- Keeps cooling air between the fins on top of a pump's housing. Datum: midline, front face, shafts' plane (x, y, z, mm).
- Fins run along y. Their tips are at z 63 in the middle, falling to 47 at x ±58.5.
- Housing's flange: top at z 14, edge at x ±83, M4 threads at x ±77, y 71 and 144. Other screw heads, 10 across, stand at x ±76, y 21.5 and every 35, up to z 19.6.
- Rising through it, as diameter at (x, y): inlet 40 at (50, 34); lifting post 20 at (16, 43); relief valve 32 at (−60, 109); bosses 12 for the silencer's lugs at (−19, 62) and (−19, 134); ballast valve 22 at (0, 163). Just behind: exhaust 28 at (−60, 179). Just in front: the silencer's drain pipe, 18 across, along x at y 22, z 59, from x −50 outward.
- Above it, the silencer's lugs lie on their bosses: underside at z 66, x −69 to −10, up to 30 wide.
- A baffle surrounds it at y 83–84, 1.5 away; there it must have no opening.
- Air: rearward, an estimated 8 m/s and 125 Pa. Housing: about 100 °C.
- 300 a year.

Air takes the easiest way, so the hood has to follow the fins closely. Its inside is at z 64.5, 1.5 mm over the tips. Both sides slope down at 40° as the fins get lower, then drop as skirts. The hood is 141 mm wide outside, which takes the skirts past the screw heads with 0.5 mm to spare.

The load is tiny: 125 Pa on 0.141 × 0.128 m is 2.3 N. Sheet of 1 mm DC01 is ample, and laser and press brake suit 300 a year. Four tabs, 12 mm wide, reach out from the skirts to the M4 threads, between the other screws.

It runs from y 34 to 162, and so begins 3 mm behind the drain pipe and ends before the exhaust. One corner is cut away round inlet and lifting post, up to y 59. The relief valve has a notch from y 90 to 128. Between the two, at the baffle, the section is whole. The lugs' bosses pass through 15 mm holes, and the ballast valve through a notch in the rear edge. The lugs themselves lie 0.5 mm above the sheet, so the hood can't be any higher. The sheet is powder-coated.

The model, in OpenSCAD:

```openscad
// Upper shroud. It is cut away round the housing's bosses

$fn = 96;

SKIN = 1;
PORT_Y = 224;
INLET_X = 50;
OUTLET_X = -60;
LIFT = [16, 233];
BLOCK_Y = 190;
LAST_STAGE = [158, 168];
SPLIT_X = 83;
SPLIT_T = 12;
CAST_R = 2;
SPOT_DEPTH = 2;
INLET_BOSS = [INLET_X, PORT_Y - BLOCK_Y];
LIFT_BOSS = [LIFT[0], LIFT[1] - BLOCK_Y];
RELIEF_BOSS = [OUTLET_X, 109];
RELIEF_BOSS_D = 32;
BALLAST_BOSS = [0, (LAST_STAGE[0] + LAST_STAGE[1]) / 2];
LUG_BOSSES = [[-19, 62], [-19, 134]];
POST_D = 20;
INLET_BOSS_D = 40;
BALLAST_BOSS_D = 22;
SMALL_BOSS_D = 12;
// outside, from the shafts
SHROUD_W = 141;
SHROUD_FLAT = 82;
SHROUD_Z = 65.5;
SHROUD_SLOPE = 40;
SHROUD_R = 2;
SKIRT_Z = 17.5;
UPPER_SHROUD_SPAN = [34, 162];
SHROUD_TAB = [82, 12];
SHROUD_TABS_AT = [71, 144];
SHROUD_CLEAR = 3;
SHROUD_SCREWS = [for (s = [1, -1], y = SHROUD_TABS_AT) [s * 77, y]];

eps = 0.01;
spare = 10;  // length of sheet that is trimmed off beyond an edge

// The section of a sheet bent round the inside of an outline, with bends of inside radius r.
module folded(t = SKIN, r = SHROUD_R) {
    difference() {
        offset(r = r + t) offset(delta = -r - t) children();
        offset(r = r) offset(delta = -r - t) children();
    }
}

// Holes through a sheet whose upper face is at z.
module bore(places, z, d) {
    for (p = places)
        translate([p[0], p[1], z - SKIN - eps])
            cylinder(d = d, h = SKIN + 2 * eps);
}

// The outside of the upper shroud, from one skirt over the top to the other.
module shroud_outline(low) {
    flat = SHROUD_FLAT / 2;
    side = SHROUD_W / 2;
    shoulder = SHROUD_Z - (side - flat) * tan(SHROUD_SLOPE);
    polygon([
        [-side, low], [-side, shoulder], [-flat, SHROUD_Z],
        [flat, SHROUD_Z], [side, shoulder], [side, low]
    ]);
}

module hood_section() {
    intersection() {
        folded() shroud_outline(SKIRT_Z - spare);
        translate([-SHROUD_W, SKIRT_Z]) square([2 * SHROUD_W, SHROUD_Z]);
    }
}

module tab_section(reach, foot) {
    inner = -SHROUD_W / 2 + SKIN;
    low = foot - SKIN;
    intersection() {
        folded()
            translate([-reach - spare, low])
                square([inner + reach + spare, SKIRT_Z - low + spare]);
        translate([-reach, low - eps])
            square([inner + reach + eps, SKIRT_Z - low + 2 * eps]);
    }
}

// A hood over the fins of a housing half, on four tabs that are screwed to its flange; it keeps the cooling air between the fins.
module fin_shroud(start, end) {
    reach = SHROUD_TAB[0];
    wide = SHROUD_TAB[1];
    foot = SPLIT_T + SPOT_DEPTH + SKIN;
    difference() {
        union() {
            translate([0, end, 0]) rotate([90, 0, 0])
                linear_extrude(end - start) hood_section();
            for (turn = [0, 180], y = SHROUD_TABS_AT)
                translate([0, y, 0]) rotate([0, 0, turn]) rotate([90, 0, 0])
                    linear_extrude(wide, center = true) tab_section(reach, foot);
        }
        bore(SHROUD_SCREWS, foot, 5);
    }
}

// The corner cut away round the inlet and lift bosses.
module inlet_cutout() {
    x = LIFT_BOSS[0] - POST_D / 2 - SHROUD_CLEAR;
    y = INLET_BOSS[1] + INLET_BOSS_D / 2 + CAST_R + SHROUD_CLEAR;
    r = 8;
    linear_extrude(SHROUD_Z + eps)
        hull() {
            translate([x + r, y - r]) circle(r);
            translate([x, 0]) square([SPLIT_X - x, 1]);
            translate([SPLIT_X - 1, 0]) square([1, y]);
        }
}

// The slot up the slope, round the relief boss.
module relief_cutout() {
    half = RELIEF_BOSS_D / 2 + SHROUD_CLEAR;
    near = -8;
    far = -SHROUD_W / 2;
    r = 15;
    translate([-SHROUD_FLAT / 2, RELIEF_BOSS[1], SHROUD_Z])
        rotate([0, -SHROUD_SLOPE, 0])
            translate([0, 0, -RELIEF_BOSS_D])
                linear_extrude(RELIEF_BOSS_D + eps)
                    hull() {
                        for (s = [1, -1])
                            translate([near - r, s * (half - r)]) circle(r);
                        translate([far, -half]) square([1, 2 * half]);
                    }
}

difference() {
    fin_shroud(UPPER_SHROUD_SPAN[0], UPPER_SHROUD_SPAN[1]);
    inlet_cutout();
    relief_cutout();
    bore(LUG_BOSSES, SHROUD_Z, SMALL_BOSS_D + SHROUD_CLEAR);
    bore([BALLAST_BOSS], SHROUD_Z, BALLAST_BOSS_D + SHROUD_CLEAR);
}
```
